A plain arched roof is needed for a 1:80 model goods van kept in dry rooms. It rests on end walls, cross walls and ribs whose tops all follow one arc of 32.5 mm radius. From mid-length, the ribs stand at 0 and 10 mm each way and the cross walls at 20.3 mm, all 1.0 mm thick, and the body ends at 30 mm. Its sides are 13 mm from the centre line. A trim 0.5 mm thick sits against each end, under the roof. Someone may press on the top with a 10 N finger, anywhere along the ridge. The yearly number is 150, and little may be spent on tools.

A single curve of large radius suits flat card: a laser-cut blank of about 27.8 x 61 mm is damped and dried on a former. That former is the only tool, which is right for 150 a year. Gluing to seven matching arcs then holds the shape.

Card of 0.5 mm takes the curve easily and gives a thin edge, 40 mm at full size. It can be this thin because the longest gap between supports, from rib to cross wall, is 20.3 − 10 − 1.0 = 9.3 mm. A fingertip is about 10 mm wide, so it always reaches a support.

The roof is 61 mm long and passes each end by 0.5 mm, flush with the trims. At the sides its underside reaches 13.4 mm from the centre line, a 0.4 mm eave over the walls. There are no holes, tabs or engraving, so either end may face the guard.

The part in OpenSCAD (millimetres):

```openscad
// Roof.

$fn = 360;

SKIN = 0.5;
LENGTH = 60;
ROOF_R = 32.5;
ROOF_Y = 13.4;
ROOF_ANGLE = 2 * asin(ROOF_Y / ROOF_R);
ROOF_LENGTH = LENGTH + 2 * SKIN;

// Points of an arc about the origin, from one angle to another off the vertical.
function arc(r, from, to) =
    let (steps = 2 * ceil($fn * abs(to - from) / 720))
    [for (i = [0:steps])
        let (a = from + (to - from) * i / steps)
        r * [sin(a), cos(a)]];

// A strip of the roof's arc, about the arc's centre.
module roof_band(inner, outer) {
    half = ROOF_ANGLE / 2;
    polygon(concat(arc(inner, -half, half), arc(outer, half, -half)));
}

module roof() {
    rotate([90, 0, 90])
        linear_extrude(height = ROOF_LENGTH, center = true)
            roof_band(ROOF_R, ROOF_R + SKIN);
}

roof();
```
